Inside an electric press cylinder, a roller screw's nut sits in a piston and pushes a hollow rod. Design the piece that joins piston and rod.

- Rod: 129.9 mm outside, 100.2 mm bore, twelve M8 taps on a 114 mm circle in its end.
- Piston: 149 mm outside, with an M135 x 2 female thread. The nut's face, 120 mm across with a 1 mm chamfer, lies 20 mm inside the piston's mouth. Behind that face the nut is solid only outside 104 mm.
- A 60 mm screw passes through the middle.
- Barrel bore: 150 mm.
- At the end of travel a rubber ring, 132 to 148 mm across, must meet a flat face around the rod.
- Loads: 260 kN push from nut to rod, 100 kN pull.
- It is greased, and 40 are needed a year.

Push and pull take different ways through this part. The push goes straight from the nut's face to the rod's end, in compression. The nut bears on its solid rim, from 104 to 118 mm across. The screw recesses leave about 1,360 mm² of it, so 260 kN gives 190 MPa. The pull goes through the M135 thread and twelve M8 screws: 100,000 / (12 x 36.6) = 228 MPa.

It is turned from 42CrMo4, bought quenched and tempered. An 8 mm pilot of 100.15 mm centres the rod. The 149 mm disc, 10 mm thick, shoulders on the piston and offers the rubber ring its flat face. The threaded part is 20 mm long, so its end meets the nut, and a 4 mm relief lets the thread run up to the disc.

The screw heads sink 8.5 mm, below the nut's face. The 64 mm bore clears the screw by 2 mm all round. Four holes in the rim take a hook spanner.

The part in build123d (millimetres):

```python
"""Piston head, turned about z. Its front, the pilot's end in the rod, is at z = 0; its rear, which meets the nut, is at z = 38."""

import math
from typing import NamedTuple
from build123d import *

FIT = 0.05  # pilots and slip fits, off the shaft
EDGE = 0.5  # lead-in on every turned edge
CLEAR = {3: 3.4, 4: 4.5, 5: 5.5, 6: 6.6, 8: 9, 10: 11, 12: 13.5}
HEAD = {2.5: 4.5, 3: 5.5, 4: 7, 5: 8.5, 6: 10, 8: 13, 10: 16, 12: 18}  # ISO 4762


class Holes(NamedTuple):
    """Like holes. Each place lies on the face that they enter, its z pointing out; depth counts from the counterbore's floor."""
    places: list
    d: float
    depth: float
    pitch: float = 0
    through: bool = False
    counterbore: tuple = (0, 0)
    countersink: float = 0
    reamed: bool = False
    broken: float = 0

    @property
    def core(self):
        return round((self.d - self.pitch) * 10 + 0.01) / 10 if self.d - self.pitch < 13 else round((self.d - self.pitch) * 4) / 4

    @property
    def drilled(self):
        return self.depth if self.through else self.depth + 3 * self.pitch

    @property
    def seats(self):
        return [place * Pos(0, 0, -self.counterbore[1]) for place in self.places]


class Groove(NamedTuple):
    floor: float
    mouth: float
    start: float
    end: float


def polar(radius, angle):
    return radius * math.cos(math.radians(angle)), radius * math.sin(math.radians(angle))


def on_face(points, z, out=1):
    """Places on a face square to z that looks to the rear (1) or to the front (-1)."""
    return [Location((x, y, z), (0 if out > 0 else 180, 0, 0)) for x, y in points]


def bolt_circle(pcd, count, z, out=1, start=0):
    return on_face([polar(pcd / 2, start + 360 * k / count) for k in range(count)], z, out)


def radial(radius, angle, z, offset=0):
    """A place that looks away from the axis; the angle counts from x towards y."""
    return Rot(0, 0, angle) * Location((radius, offset, z), (0, 90, 0))


def clearance(places, d, thickness, sunk=0, **more):
    return Holes(places, CLEAR[d], thickness - sunk, through=True, counterbore=(HEAD[d] + 1, sunk) if sunk else (0, 0), **more)


def steps(*rows, inside=False, edge=EDGE):
    """Outline (radius, z) of a turned face from rows (diameter, length, front chamfer, rear chamfer); a chamfer may be (across, along)."""
    way, points, z = -1 if inside else 1, [], 0
    for k, (d, length, *given) in enumerate(rows):
        for end, chamfer_size in zip((0, 1), (*given, edge, edge)):
            other = k + 2 * end - 1
            rise = way * (d - rows[other][0]) / 2 if 0 <= other < len(rows) else math.inf
            across, along = chamfer_size if isinstance(chamfer_size, tuple) else (min(chamfer_size, rise / 2),) * 2
            at = z + end * length
            corner = [(d / 2 - way * across, at), (d / 2, at + (1 - 2 * end) * along)] if across > 0 else [(d / 2, at)]
            points += corner[::-1] if end else corner
        z += length
    return [p for k, p in enumerate(points) if k == 0 or math.dist(p, points[k - 1]) > 1e-6]


def bores(*rows, edge=EDGE):
    return steps(*rows, inside=True, edge=edge)


def length_of(outline):
    return outline[-1][1]


ROD_D = 130
ROD_WALL = 15
ROD_BORE = ROD_D - 2 * ROD_WALL + 0.2
ROD_PCD = 114
PISTON_SCREWS = 12
PISTON_SCREW = (8, 40)
PISTON_D, PISTON_THREAD = 149, (135, 2)
HEAD_PILOT, HEAD_T, HEAD_SCREWED = 8, 10, 20
HEAD_L = HEAD_PILOT + HEAD_T + HEAD_SCREWED
HEAD_OUT = steps((ROD_BORE - FIT, HEAD_PILOT), (PISTON_D, HEAD_T), (PISTON_THREAD[0], HEAD_SCREWED, 0, 1))
HEAD_IN = bores((64, HEAD_L))
HEAD_RELIEF = Groove(132, PISTON_THREAD[0], HEAD_PILOT + HEAD_T, HEAD_PILOT + HEAD_T + 4)
HEAD_HOLES = clearance(bolt_circle(ROD_PCD, PISTON_SCREWS, HEAD_L), PISTON_SCREW[0], HEAD_T + HEAD_SCREWED, sunk=8.5)
HEAD_PINS = Holes([radial(PISTON_D / 2, a, HEAD_PILOT + HEAD_T / 2) for a in (45, 135, 225, 315)], 6, 8)  # for a hook spanner


def half_section(outside, inside=None):
    inside = inside or [(0, 0), (0, length_of(outside))]
    with BuildSketch(Plane.XZ) as section:
        with BuildLine():
            Polyline(*outside, *inside[::-1], close=True)
        make_face()
    return section.sketch


def ring_section(outside, bore, width, z=0):
    return half_section([(outside / 2, z), (outside / 2, z + width)], [(bore / 2, z), (bore / 2, z + width)])


def cut_grooves(*grooves):
    for groove in grooves:
        over = math.copysign(0.01, groove.mouth - groove.floor)
        revolve(ring_section(groove.mouth + over, groove.floor, groove.end - groove.start, groove.start), Axis.Z, mode=Mode.SUBTRACT)


def drill(*patterns):
    """Cuts each pattern: counterbore or countersink, the hole, and below a blind one the drill's point."""
    for holes in patterns:
        wide, sunk = holes.counterbore
        outline = [(0, 0)] + [(wide / 2 + holes.broken, 0)] * bool(holes.broken) + [(wide / 2, -holes.broken), (wide / 2, -sunk)] * bool(sunk)
        if holes.countersink:
            outline += [(holes.countersink / 2, 0), (holes.d / 2, (holes.d - holes.countersink) / 2)]
        elif holes.depth:
            outline += [(holes.d / 2, -sunk)]
        floor = -sunk - holes.drilled
        if holes.depth:
            outline += [(holes.d / 2, -sunk - holes.depth)]
        if holes.depth and not holes.through:
            outline += [(holes.core / 2, -sunk - holes.depth), (holes.core / 2, floor)] * bool(holes.pitch)
            floor -= 0.3 * holes.core
        tool = Solid.revolve(Face(Wire.make_polygon([(r, 0, z) for r, z in outline + [(0, floor)]])), 360, Axis.Z)
        with Locations(*holes.places):
            add(tool, mode=Mode.SUBTRACT)


with BuildPart() as head:
    revolve(half_section(HEAD_OUT, HEAD_IN), Axis.Z)
    cut_grooves(HEAD_RELIEF)
    drill(HEAD_HOLES, HEAD_PINS)

result = head.part
```
